On a prosthetic ring finger, a short sleeve caps the first segment's tube and carries the hinge of the fingertip. Twelve a year.

Datum: the tube's axis at the shoulder where the sleeve sits; x across, y backward, z toward the tip.
- Tube: 16 mm outside, with a spigot 14.2 mm across and 4 mm long, 12.2 mm bore, and a slot 3 mm wide at its front. The sleeve is set on it in epoxy.
- Fingertip: turns on a 3 mm pin along x at (y 4, z 20). Its fork leaves x -3.6 to 5.2 free.
- The tip must stop opening at a bend of 30 degrees, against a flat inside it, 2.5 mm beyond the pin. It closes to about 110.
- A link, x -3.3 to -0.3, passes up through the sleeve to the tip and stays in front of y 3.5.
- Load: the link pulls the tip down onto the hinge with up to 98 N in a fist, and about 230 N in overload.

The hinge stands 4 mm behind the tube's axis and the link needs the space in front of it, so the load has to come down a tongue at the back. I print the sleeve solid in PETG, lying on its back, which runs the layers along that tongue. The hinge hole is drilled to 3.2 mm.

The tongue fills the fork from x -3.4 to 5 with 0.2 mm on each side. A window splits it into two legs, one behind the link and one beside it. The first takes nearly nine tenths of the link's off-centre pull, so the tongue still bends a little sideways, about 0.4 degrees in a fist. With that bending its most loaded edge sees about 10 MPa, and 23 MPa in overload, half of what PETG bears along its layers. Both legs stand on a floor 2.2 mm thick, which leads their load into the round wall.

The socket is 14.4 mm across and 4.2 mm deep, inside a 16.4 mm sleeve 9.5 mm long. A 2.9 mm key in the tube's slot keeps the hinge parallel to the knuckle. A tooth on the tongue's head meets the flat in the fingertip at 30 degrees and stops it.

The model, in FreeCAD:

```python
"""Ring sleeve."""

import math
import FreeCAD as App
import Part
from FreeCAD import Vector

RUN = 0.2  # side play between printed pieces
BORE_PLAY = 0.1  # the key in its slot; the hinge hole has twice as much over its pin
LEAD_IN = 0.4
FINGERS = {
    "little": (-51, -11, 39, 0, -1, 0.8),
    "ring": (-31.5, -11, 41, 15, 1, 1),
    "middle": (-8.5, -7.5, 43, 15, -1, 1),
    "index": (14.5, -7.5, 40, 15, 1, 1),
}
TUBE_BORE = 12.2
TUBE_Z = (9.5, 21)
SPIGOT_D = 14.2
SPIGOT_L = 4
SPIGOT_KEY = 3
SLEEVE_D, SLEEVE_BORE, SLEEVE_GAP = 16.4, 13.6, 10.5
JOINT_Y, TONGUE_R, TONGUE_FRONT = 4, 3, 3.2
TONGUE_X, TONGUE_WINDOW, WINDOW_FLARE = (-3.4, 5), (-0.1, 1.6), 1.9  # the tongue stands on two legs; the one behind the link thins toward the back
TONGUE_ROOT, SLEEVE_FLOOR, TIP_CEILING, STOP_TOOTH = 1.6, 2.2, 2.5, 3.8  # the tongue's root and floor; its tooth stops the open tip
PIN_D = 3
LINK_X = -1.8
LINK_T = 3
LINK_WAY_X, LINK_WAY_Y = LINK_X + LINK_T / 2 + RUN, 3.6  # the side of the link's way up the sleeve, and its back at the floor
TIP_OPEN = 30


def turned(point, angle):
    """A point (y, z) after a bend toward the palm."""
    c, s = math.cos(math.radians(angle)), math.sin(math.radians(angle))
    return (point[0] * c - point[1] * s, point[0] * s + point[1] * c)


def plus(a, b, k=1):
    return tuple(p + k * q for p, q in zip(a, b))


def outline(*points):
    return Part.Face(Part.makePolygon(list(points) + [points[0]]))


name = "ring"

joint = FINGERS[name][2] - TUBE_Z[1]
top, socket, root = joint - SLEEVE_GAP, SPIGOT_D / 2 + RUN / 2, SPIGOT_L + RUN

# the tongue that carries the middle joint
x = TONGUE_X[0]
width = Vector(TONGUE_X[1] - TONGUE_X[0], 0, 0)
chin = (JOINT_Y - TONGUE_R * math.sqrt(0.5), joint - TONGUE_R * math.sqrt(0.5))
waist = (TONGUE_FRONT, chin[1] + chin[0] - TONGUE_FRONT)
sides = Part.makePolygon([Vector(x, y, z) for y, z in (
    chin, waist, (TONGUE_ROOT, top), (TONGUE_ROOT, root),
    (SLEEVE_D / 2, root), (SLEEVE_D / 2, top), (JOINT_Y + TONGUE_R, joint))])
knuckle = Part.Arc(
    Vector(x, JOINT_Y + TONGUE_R, joint),
    Vector(x, JOINT_Y, joint + TONGUE_R),
    Vector(x, *chin)).toShape()
tongue = Part.Face(Part.Wire(sides.Edges + [knuckle])).extrude(width)

face = TIP_CEILING - RUN / 2
tooth = [plus((JOINT_Y, joint), turned(p, TIP_OPEN)) for p in (
    (0, 0), (0, face), (STOP_TOOTH, face), (STOP_TOOTH, face - 1), turned((TONGUE_R, -1), -TIP_OPEN))]
tongue = tongue.fuse(outline(*[Vector(x, y, z) for y, z in tooth]).extrude(width)).removeSplitter()

# the window between its legs
left, right = TONGUE_WINDOW
window = outline(
    Vector(left, 0, 0),
    Vector(right, 0, 0),
    Vector(right, SLEEVE_D / 2, 0),
    Vector(left - WINDOW_FLARE, SLEEVE_D / 2, 0),
    Vector(left, LINK_WAY_Y, 0)).extrude(Vector(0, 0, waist[1]))
part = tongue.cut(window)

# a floor leads its load into the wall
floor = Part.makeCylinder(SLEEVE_D / 2, SLEEVE_FLOOR, Vector(0, 0, root))
part = part.fuse(floor).removeSplitter()

# the link's way
link_way = outline(
    Vector(LINK_WAY_X, -SLEEVE_D, root),
    Vector(LINK_WAY_X, LINK_WAY_Y, root),
    Vector(LINK_WAY_X, *waist),
    Vector(LINK_WAY_X, -SLEEVE_D, waist[1])).extrude(Vector(-SLEEVE_D, 0, 0))
part = part.cut(link_way)
part = part.common(Part.makeCylinder(SLEEVE_D / 2 - 0.1, 2 * joint))

wall = outline(
    Vector(socket, 0, 0),
    Vector(SLEEVE_D / 2, 0, 0),
    Vector(SLEEVE_D / 2, 0, top - 0.3),
    Vector(SLEEVE_D / 2 - 0.3, 0, top),
    Vector(SLEEVE_BORE / 2, 0, top),
    Vector(SLEEVE_BORE / 2, 0, root + socket - SLEEVE_BORE / 2),
    Vector(socket, 0, root)).revolve(Vector(0, 0, 0), Vector(0, 0, 1), 360)
part = part.fuse(wall).removeSplitter()

key_x, key_y = (SPIGOT_KEY - BORE_PLAY) / 2, -TUBE_BORE / 2
key = outline(
    Vector(-key_x + LEAD_IN, key_y, RUN),
    Vector(key_x - LEAD_IN, key_y, RUN),
    Vector(key_x, key_y, RUN + LEAD_IN),
    Vector(key_x, key_y, root + 1),
    Vector(-key_x, key_y, root + 1),
    Vector(-key_x, key_y, RUN + LEAD_IN)).extrude(Vector(0, -(socket - TUBE_BORE / 2 + RUN), 0))
part = part.fuse(key).removeSplitter()

hole = Part.makeCylinder(
    PIN_D / 2 + BORE_PLAY, TONGUE_X[1] - TONGUE_X[0],
    Vector(TONGUE_X[1], JOINT_Y, joint), Vector(-1, 0, 0))
part = part.cut(hole)

result = part.removeSplitter()
Part.show(result)
```
